On top of a robot's column stands a fixed pulley, round which the upper arm swings; its belt makes the elbow, 133.35 mm away, turn twice as fast as the shoulder by a pulley of 26 teeth. Measured up from the column's top face, a boss 43.98 mm across stands 17.5 mm high, inside four M4 threads on a 58 mm circle, and the 5GT belt, 15 mm wide, runs from 11 to 26 mm. The arm's shaft has a flange 46 mm across from 19.5 mm up, and the arm a flat face 67 mm across at 24.5 mm; a 5 mm pin hangs from it at 28.2 mm radius, down to 19.5 mm, and must be stopped 3° beyond each end of a 165° swing. Seen from above, that swing runs anticlockwise from 30° before one of the threads to 45° past the next. Peak torque is 23 Nm, and 200 are built a year.

Twice the elbow's 26 teeth gives 52, and 81.62 mm across. There is no room above for a separate stop, so the pulley's own face holds it: an arc slot 5.4 mm wide and 4.3 mm deep, whose ends stand 171° apart.

The face lies at 23.3 mm, so the pin reaches 3.8 mm into the slot. At 23 Nm it pushes with 23 / 0.0282 = 816 N, or 43 MPa over 5 × 3.8 mm, which 6061-T6 bears. Two of the four fixing screws lie under the slot's path. Their counterbores are 9 mm deep, so the heads end 5 mm below the face and the pin passes over them.

The toothed rim rises past the face to 26 mm, round the arm's flat, with a 69 mm bore. A 44 mm bore centres the pulley on the boss.

The blank is turned from bar. Grooves, slot and screw holes are then cut from above in one set-up, which fixes the teeth to the stop. The grooves are round, for a 3 mm cutter.

The part in build123d (millimetres):

```python
"""Shoulder pulley. Fixed to the column. The arm's stop pin runs in the slot in its face, over the sunk heads of its screws."""

from math import cos, dist, pi, radians, sin
from build123d import *

def polar(radius, angle):
    return (radius * cos(radians(angle)), radius * sin(radians(angle)))


def circle_of(count, diameter, first=0, centre=(0, 0)):
    return [(centre[0] + x, centre[1] + y) for x, y in (polar(diameter / 2, first + k * 360 / count) for k in range(count))]


def downward(z, points):
    return [Pos(x, y, z) for x, y in points]


SHOULDER_TRAVEL = 165
OVERTRAVEL = 3  # to the stops, in mm or degrees
CLEARANCE = {2.5: 2.9, 3: 3.4, 4: 4.5, 5: 5.5, 6: 6.6}
COUNTERBORE = {3: 6.5, 4: 8, 5: 10, 6: 11}
EDGE = 0.3
LEAD_IN = 0.5
BELT_PITCH = 5
CORD_HEIGHT = 0.57
TOOTH_H = 1.93
GROOVE_ROUND = 0.5
ARM_PLAY = 0.02
LONG_GROOVE_R = 1.51  # the upper belt's grooves need a cutter of 3; they are round, with the same play at the flanks
SHOULDER_TEETH = 52
UPPER_TRACK = (571.5, 586.5)
CAP_Z = 553
CAP_T = 7.5
CAP_BOSS_D = 44
CAP_BOSS_Z = 578
SUN_SCREWS = circle_of(4, 58, 45)
SUN_FACE, SUN_RIM_BORE, SUN_SINK = 583.8, 69, 9  # the shoulder pulley's face inside its toothed rim
SHAFT_FLANGE_D = 46
ARC_SLOT_R = 28.2
ARC_SLOT_H = 4.3


def outline(*corners):
    """A polygon; a third number at a corner is its radius."""
    with BuildSketch() as sketch:
        Polygon(*[c[:2] for c in corners], align=None)
        for x, y, radius in (c for c in corners if len(c) > 2):
            fillet(sketch.vertices().sort_by_distance((x, y, 0))[0], radius)
    return sketch.sketch


def discs(diameter, points=((0, 0),)):
    with BuildSketch() as sketch:
        with Locations(*points):
            Circle(diameter / 2)
    return sketch.sketch


def arc_slot(radius, width, first, sweep):
    with BuildSketch() as sketch:
        SlotArc(Edge.make_circle(radius, start_angle=first, end_angle=first + sweep), width)
    return sketch.sketch


def pad(sketch, low, high, plane=Plane.XY, mode=Mode.ADD):
    extrude(plane.offset(low) * sketch, amount=high - low, dir=plane.z_dir, mode=mode)


def pocket(sketch, low, high, plane=Plane.XY):
    pad(sketch, low, high, plane, Mode.SUBTRACT)


def half_section(*corners, base=0):
    """A lathe profile of (diameter, height) corners; a third number is a corner's chamfer. base is the height of the piece's origin."""
    points = [Vector(c[0] / 2, c[1] - base) for c in corners]
    path = []
    for k, (corner, point) in enumerate(zip(corners, points)):
        neighbours = (points[k - 1], points[(k + 1) % len(points)])
        path += [point + (other - point).normalized() * corner[2] for other in neighbours] if len(corner) > 2 else [point]
    return Plane.XZ * outline(*[(p.X, p.Y) for p in path])


def turned(*corners, base=0, mode=Mode.ADD):
    revolve(half_section(*corners, base=base), Axis.Z, mode=mode)


def holes(seats, *steps):
    """A stepped hole of (diameter, depth) corners at each seat."""
    with BuildPart() as tool:
        turned((0, -steps[0][1]), *[(d, -depth) for d, depth in steps], *([(0, -steps[-1][1])] if steps[-1][0] else []))
    with Locations(*seats):
        add(tool.part, mode=Mode.SUBTRACT)


def counterbored(seats, size, depth, head_depth):
    holes(seats, (COUNTERBORE[size], 0), (COUNTERBORE[size], head_depth), (CLEARANCE[size], head_depth), (CLEARANCE[size], depth))


def pulley_d(teeth):
    return round(teeth * BELT_PITCH / pi - 2 * CORD_HEIGHT, 2)


def core_d(teeth):
    """Just under a pulley's grooves."""
    return pulley_d(teeth) - 2 * TOOTH_H - 0.5


def long_groove():
    return discs(2 * LONG_GROOVE_R, [(LONG_GROOVE_R - TOOTH_H - ARM_PLAY, 0)])


def toothed_rim(teeth, groove):
    """A pulley's ring of teeth, with the mouths of its grooves rounded."""
    radius = pulley_d(teeth) / 2
    with BuildSketch() as sketch:
        Circle(radius)
        with PolarLocations(radius, teeth):
            add(groove, mode=Mode.SUBTRACT)
        fillet([v for v in sketch.vertices() if dist((v.X, v.Y), (0, 0)) > radius - 0.01], GROOVE_ROUND)
        Circle(core_d(teeth) / 2 - 0.3, mode=Mode.SUBTRACT)
    return sketch.sketch


def stop_slot():
    return arc_slot(ARC_SLOT_R, 5.4, 180 - SHOULDER_TRAVEL - OVERTRAVEL, SHOULDER_TRAVEL + 2 * OVERTRAVEL)


foot, floor, (low, top) = CAP_Z + CAP_T, CAP_BOSS_Z - 1, UPPER_TRACK
core, face = core_d(SHOULDER_TEETH), SUN_FACE - foot
with BuildPart() as pulley:
    turned((CAP_BOSS_D, foot, LEAD_IN), (core, foot, EDGE), (core, top), (SUN_RIM_BORE, top, EDGE), (SUN_RIM_BORE, SUN_FACE), (SHAFT_FLANGE_D + 2, SUN_FACE, EDGE),
           (SHAFT_FLANGE_D + 2, floor), (CAP_BOSS_D, floor), base=foot)
    pad(toothed_rim(SHOULDER_TEETH, long_groove()), low - foot, top - foot)
    pocket(stop_slot(), face - ARC_SLOT_H, face)
    counterbored(downward(face, SUN_SCREWS), 4, face, SUN_SINK)

result = pulley.part
```
